Seal a round cable jacket where it leaves a plug, to IP67, and grip it against pulling. One size must suit jackets from 21 to 23 mm. Heights are from the ledge on which the seal stands.

- The ledge has a 24.5 mm opening.
- Slotted fingers surround the seal up to 14 mm. Their inside is 25.8 mm at the ledge and 26.1 mm at the tips.
- Tightening the nut closes the tips by 1.2 mm across.
- The nut's throat, 25.4 mm in diameter, then lies from 16.3 to 19.5 mm, with a cone leading into it.
- The fitter slides the seal along the cable by hand.
- Yearly need: 50,000.

A plain sleeve tight enough for a 21 mm jacket would be hard to push over 23 mm. I make the bore 23.4 mm, so the wall passes every jacket, and add three narrow ribs that reach in to 20.6 mm.

The ribs touch even the thinnest jacket before the nut is turned. Two of them, at 6 and 10.5 mm, lie under the fingers and are pressed as these close. On a 23 mm jacket the closed fingertips leave about 0.95 mm for a 1.3 mm wall, so the wall is squeezed too.

The outside is a straight 26.1 mm, which just fills the fingers at their tips and is squeezed by 0.3 mm across at the ledge. Above them a 26.2 mm head enters the 25.4 mm throat and seals against the nut, backed by the third rib at 17 mm. Its end is bevelled to enter.

Silicone is compression moulded on a mandrel, with the parting line at the end face, away from the ribs.

CAD program (CadQuery, mm):

```python
"""Cable seal."""

from math import radians, tan
import cadquery as cq

DRAFT = 0.6
THROAT_D = 25.4
COLLET_D = 29
COLLET_WALL = 1.3
COLLET_SEAT = 30
JACKET_D = 22  # this seal takes 1 either way; other mandrels in its mould give the sizes for jackets of 19 to 24
SEAL_L, SEAL_HEAD_D, SEAL_HEAD_L, SEAL_RIB, SEAL_RIBS_AT = 19, 26.2, 3.5, 1.4, (6, 10.5, 17)
SLOPE = tan(radians(DRAFT))
SEAL_D = COLLET_D - 2 * (COLLET_WALL + SLOPE * COLLET_SEAT)


def turned(*corners):
    """A solid of revolution about z, from (diameter, z) corners."""
    return (
        cq.Workplane("XZ")
        .polyline([(d / 2, z) for d, z in corners])
        .close()
        .revolve(360, (0, 0, 0), (0, 1, 0))
    )


# Its ribs are stretched over the jacket; the collet squeezes two of them, and the third backs the head in the nut's throat
bore, sleeve_d, head = JACKET_D + 1.4, SEAL_D + 0.3, SEAL_L - SEAL_HEAD_L
crest = bore - 2 * SEAL_RIB
ribs = [corner for z in reversed(SEAL_RIBS_AT) for corner in ((bore, z + SEAL_RIB), (crest, z + 0.2), (crest, z - 0.2), (bore, z - SEAL_RIB))]
seal = turned((bore, 0), (sleeve_d, 0), (sleeve_d, head), (SEAL_HEAD_D, head + 0.8), (SEAL_HEAD_D, SEAL_L - 1),
              (THROAT_D - 0.4, SEAL_L), (bore, SEAL_L), *ribs)

result = seal
```
